At full extension, the travelling nut of an actuator needs something solid to run into at the end of its screw. That is this part's job. It turns with the screw, inside the hollow push rod, and also steadies the screw's free end there.

Measure from the shoulder where the thread ends. The screw's stub is 8 mm in diameter and 10 long, with a 3 mm cross hole 4 mm from the shoulder for a 3 × 14 spring pin. The rod's bore is 15.6 mm at its narrowest and slides over the part. The plastic nut's end face is 15.6 mm across, with a 12.5 mm thread through it. A stalled motor presses the nut on with about 2.6 kN while the part still rubs. Light grease inside. 50,000 a year.

A plain ring does both jobs, and a plain ring presses well, so this is sintered steel, cross-drilled afterwards and oiled.

The outside is 15.2 mm. That leaves 0.2 mm all round in the rod, close enough to steady the screw. It also gives the nut a landing ring from 12.5 to 15.2 mm: 2600 N / 59 mm² = 44 MPa at most, for a short stall.

The bore is 8.1 mm, an easy fit on the stub, since the pin does the holding. The length of 8 mm puts the cross hole in the middle, with 2.5 mm of metal on either side. The 14 mm pin stays 0.6 mm below the surface at each end, so it cannot score the rod.

The model, in build123d:

```python
"""Stop collar."""

import math
from build123d import *

STOP_D, STOP_BORE, STOP_L, STOP_PIN = 15.2, 8.1, 8, (3, 14, 0.6)  # a pinned collar on the screw's end is the front hard stop, and steadies that end in the rod
UP = (Align.CENTER, Align.CENTER, Align.MIN)


def polar(radius, angle, centre=(0, 0)):
    return centre[0] + radius * math.cos(math.radians(angle)), centre[1] + radius * math.sin(math.radians(angle))


def radial(angle, radius, z, centre=(0, 0)):
    """A plane that faces away from an axis, with its x along the screw."""
    return Plane((*polar(radius, angle, centre), z), x_dir=(0, 0, 1), z_dir=(*polar(1, angle), 0))


def stop_collar_blank():
    return make_ring(STOP_BORE, STOP_D, STOP_L)


def make_ring(bore, outside, width):
    with BuildPart() as ring:
        Cylinder(outside / 2, width, align=UP)
        Cylinder(bore / 2, width, align=UP, mode=Mode.SUBTRACT)
    return ring.part


with BuildPart() as collar:
    add(stop_collar_blank())
    with Locations(radial(90, 0, STOP_L / 2)):
        Cylinder(STOP_PIN[0] / 2, 2 * STOP_D, mode=Mode.SUBTRACT)

result = collar.part
```
